Six receivers stand on rubber pads let into the steel deck of a bench laboratory machine, and this part holds the pads up from below. The deck has a flat underside and six 86 mm holes in one row at 150 mm pitch, the outer two 375 mm from the middle. The pads are 85.5 mm across and 1.5 mm thick, and are glued in place; the deck is 1.2 mm thick. Two screw heads hang under the deck, their near edges 53 mm in front of the row. Allow 5 N on each pad, and spilled solvent, which must not get into the base. 150 are needed a year.

One part can carry all six pads and close all six holes. I make it as a shallow channel, laser cut and folded from 1.2 mm DC01, welded under the deck and powder coated with it.

It is 860 mm long, which passes the outer holes by 12 mm. The width of 98 mm leaves a flat land of 3.6 mm beside each hole before the bend begins, and keeps 4 mm clear of the screw heads. The top has no holes, but it is only spot welded to the deck, and a spill that runs down the 0.25 mm gap round a pad could creep out between the two sheets into the base. The glue must therefore also fill that gap and seal the rim of each hole, all the way round.

The two legs, 12 mm deep, give the stiffness. They raise the second moment of area from 14 mm⁴ for a flat strip to about 1,030 mm⁴. With 30 N spread along it and no help from the deck, the channel would sag about 1 mm. The pads end up 0.3 mm above the deck.

The part in OpenSCAD (millimetres):

```openscad
// Pad carrier.

$fn = 96;

SHEET = 1.2;
CARRIER_HALF = 430;
CARRIER_W = 98;
CARRIER_LEG = 12;
eps = 0.01;

// A rectangle hanging below y = 0, with its two top corners rounded.
module round_top(w, h, r) {
    hull() {
        for (x = [-1, 1] * (w / 2 - r))
            translate([x, -r]) circle(r);
        translate([-w / 2, -h]) square([w, h - r]);
    }
}

// The section of a folded sheet: a web with a leg down each side.
module folded(w, leg, t = SHEET) {
    difference() {
        round_top(w, leg, 2 * t);
        translate([0, -t]) round_top(w - 2 * t, leg - t + eps, t);
    }
}

rotate([90, 0, 90])
    linear_extrude(height = 2 * CARRIER_HALF, center = true)
        folded(CARRIER_W, CARRIER_LEG);
```
